Inside the speaker tower of a small drone, one part must close off the driver's back, carry the sound board and fasten the tower to the aircraft. Heights are from the tower's foot, x forward, y left, in mm.

- The ABS shell around it is 36.2 inside at 29.9 high and 35.8 at 33.4, with a 1.1 wide key on the left. The two are cemented there.
- The driver's gasket, 34 outside and 28 inside, lies at 33.4. The driver reaches 8 below that.
- Two 0.6 leads run from driver to board.
- The sound board's upper face is at 18.8, with 1.7 screws at (±11.5, 0). Its microphone at (−11, −6.5) must hear through a 1.2 hole in the shell's rear, 20.5 high.
- Screws of 1.7 enter from below at (0, ±14.4), 3.8 deep.
- Together these two screws hold 56 N.
- 20,000 a year.

Three jobs meet here, and a bowl with legs does them all. It is ABS, like the shell, so solvent cement joins the two. The mould opens straight up and down.

- **Bowl:** 29.2 mm wide and 9.4 mm deep, with a 1.2 mm floor. It clears the driver by 1.4 mm and seals its back. Two close holes pass the leads and are stopped with silicone.
- **Rim:** a flange and a 3.5 mm skirt fit the shell's taper with 0.08 mm for cement. A notch, flared at its mouth, finds the shell's key.
- **Posts:** two run down to the foot for the fixing screws. They are cored from both ends to avoid sink marks, and the 1.2 mm left between the cores keeps the bowl closed. At 28 N a screw, 3.8 mm of thread is lightly loaded.
- **Duct:** a small channel on the rear, floored by the board, leads from the microphone to the hole in the shell.

Two short posts carry the board.

The model, in FreeCAD:

```python
"""Speaker cup. The tower's foot lies at z = 51, so heights here are 51 more than those from the foot."""

import FreeCAD as App
import Part
from FreeCAD import Vector
from math import radians, tan

WALL, INNER_R = 1.2, 0.4
DRAFT = 1
RIB_DRAFT = 0.6
GATE_ROOM = 0.4  # for what is left of a gate
SCREW_PILOT = 1.35
COVER_TOP = 51
STACK_POST_D = 3.8
TOWER_Z, TOWER_D, TOWER_T = COVER_TOP, 42, 1.3
SHOULDER_Z, SHOULDER_D = 90.2, 37.8
DRIVER_D = 34
CUP_TOP, CUP_Z, CUP_BORE, CUP_SKIRT = 84.4, 73.8, 29.2, 3.5
CUP_POST_Y, CUP_POST_D, GLUE_GAP = 14.4, 3.9, 0.08
TOWER_KEY_W = 1.1
SOUND_SCREW_X = 11.5
SPEAKER_WIRE_AT, SPEAKER_WIRE_PITCH = (-9.8, 5.5), 1.8
MICROPHONE_AT, PORT_Z, PORT_D, DUCT_W = (-11, -6.5), 71.5, 1.2, 3.4  # a duct leads from the microphone to a port in the tower's back
BOARD_T = 1
SOUND_Z = 68.8
THIN_WIRE = 0.6


def lean(height, draft=DRAFT):
    return abs(height) * tan(radians(draft))


def pin(d, z0, z1, at=(0, 0), draft=RIB_DRAFT):
    """A boss or cored hole, d across at z0 and narrowing toward z1."""
    wide, narrow = d / 2, d / 2 - lean(z1 - z0, draft)
    low, high = (wide, narrow) if z1 > z0 else (narrow, wide)
    return Part.makeCone(low, high, abs(z1 - z0), Vector(at[0], at[1], min(z0, z1)))


def block(size, z0, z1, at=(0, 0), draft=RIB_DRAFT):
    """A drafted block, of that size at z0 and narrowing toward z1."""
    wires = []
    for z, less in ((z0, 0), (z1, lean(z1 - z0, draft))):
        x, y = size[0] / 2 - less, size[1] / 2 - less
        wires.append(outline([Vector(at[0] + i * x, at[1] + j * y, z) for i, j in ((-1, -1), (1, -1), (1, 1), (-1, 1))]))
    return Part.makeLoft(wires, True, True)


def outline(points):
    return Part.makePolygon(points + points[:1])


def tower_bore(z):
    """The radius inside the speaker housing at that height."""
    return (TOWER_D + (SHOULDER_D - TOWER_D) * (z - TOWER_Z) / (SHOULDER_Z - TOWER_Z)) / 2 - TOWER_T


def cup_seat(z):
    return tower_bore(z) - GLUE_GAP


def duct():
    """Stands on the back of the sound board, from the microphone to the housing's wall."""
    (x, y), foot, top = MICROPHONE_AT, SOUND_Z + BOARD_T, CUP_TOP - WALL
    start = x + DUCT_W / 2
    return block((TOWER_D / 2, DUCT_W + 2 * lean(top - foot, RIB_DRAFT)), top, foot, (start - TOWER_D / 4, y))


def make_speaker_cup():
    """Baffle and sealed back of the driver."""
    bore, skirt, floor, flange, board = CUP_BORE / 2, CUP_TOP - CUP_SKIRT, CUP_Z + WALL, CUP_TOP - WALL, SOUND_Z + BOARD_T
    posts = [(0, -CUP_POST_Y), (0, CUP_POST_Y)]
    screws = [(-SOUND_SCREW_X, 0), (SOUND_SCREW_X, 0)]

    # drawn on the YZ plane, so that the seams lie inside a post
    profile = [(0, CUP_Z), (bore + 1, CUP_Z), (bore + 1.1, flange), (cup_seat(skirt) - 1.5, flange), (cup_seat(skirt) - 1.4, skirt), (TOWER_D, skirt), (TOWER_D, CUP_TOP), (0, CUP_TOP)]
    cup = Part.Face(outline([Vector(0, r, z) for r, z in profile])).revolve(Vector(0, 0, 0), Vector(0, 0, 1), 360)
    cup = cup.fuse(duct()).removeSplitter()
    cup = cup.fuse([pin(CUP_POST_D + 2 * lean(flange - COVER_TOP, RIB_DRAFT), flange, COVER_TOP, at) for at in posts]).removeSplitter()
    cup = cup.fuse([block((CUP_POST_D, 2), flange, skirt, (0, side * (bore + 1.6))) for side in (1, -1)]).removeSplitter()
    cup = cup.common(Part.makeCone(cup_seat(COVER_TOP), cup_seat(CUP_TOP), CUP_TOP - COVER_TOP, Vector(0, 0, COVER_TOP)))
    cup = cup.cut(block((4, TOWER_D / 2), CUP_TOP + 1, skirt, (cup_seat(skirt) - GATE_ROOM + 2, 0)))

    bowl = pin(CUP_BORE, CUP_TOP, floor, draft=DRAFT)
    bowl = bowl.makeFillet(INNER_R, [e for e in bowl.Edges if abs(e.CenterOfMass.z - floor) < 0.01])
    bowl.rotate(Vector(0, 0, 0), Vector(0, 0, 1), 90)  # its seam goes where a screw hole opens the wall
    cup = cup.cut(bowl)

    for at in posts:
        cup = cup.cut(pin(CUP_POST_D - 1.5, CUP_TOP, COVER_TOP + 7, at, 0.5))
        cup = cup.cut(pin(SCREW_PILOT + 0.05, COVER_TOP, COVER_TOP + 5.8, at))

    # the notch for the housing's key, flared at its mouth
    at = (0, DRIVER_D / 2 + 2.05)
    cup = cup.cut(block((TOWER_KEY_W + 0.1, 4), CUP_TOP, skirt, at))
    flare = outline([Vector(x, at[1] - 2, z) for x, z in ((0, CUP_TOP - 1.6), (TOWER_KEY_W, CUP_TOP), (-TOWER_KEY_W, CUP_TOP))])
    cup = cup.cut(Part.Face(flare).extrude(Vector(0, 2, 0)))

    cup = cup.cut(block((TOWER_D / 2, PORT_D), board, PORT_Z + PORT_D / 2, (MICROPHONE_AT[0] + PORT_D / 2 - TOWER_D / 4, MICROPHONE_AT[1]), 1))
    cup = cup.fuse([pin(STACK_POST_D, CUP_Z, board, at) for at in screws]).removeSplitter()
    cup = cup.cut([pin(SCREW_PILOT + 0.05, board, floor - 0.7, at) for at in screws])

    # a close hole for each lead, sealed with a drop of neutral silicone
    x, y = SPEAKER_WIRE_AT
    for side in (-1, 1):
        cup = cup.cut(Part.makeCylinder(THIN_WIRE / 2 + 0.1, WALL, Vector(x + side * SPEAKER_WIRE_PITCH / 2, y, CUP_Z)))
    return cup.removeSplitter()


result = make_speaker_cup()
Part.show(result)
```
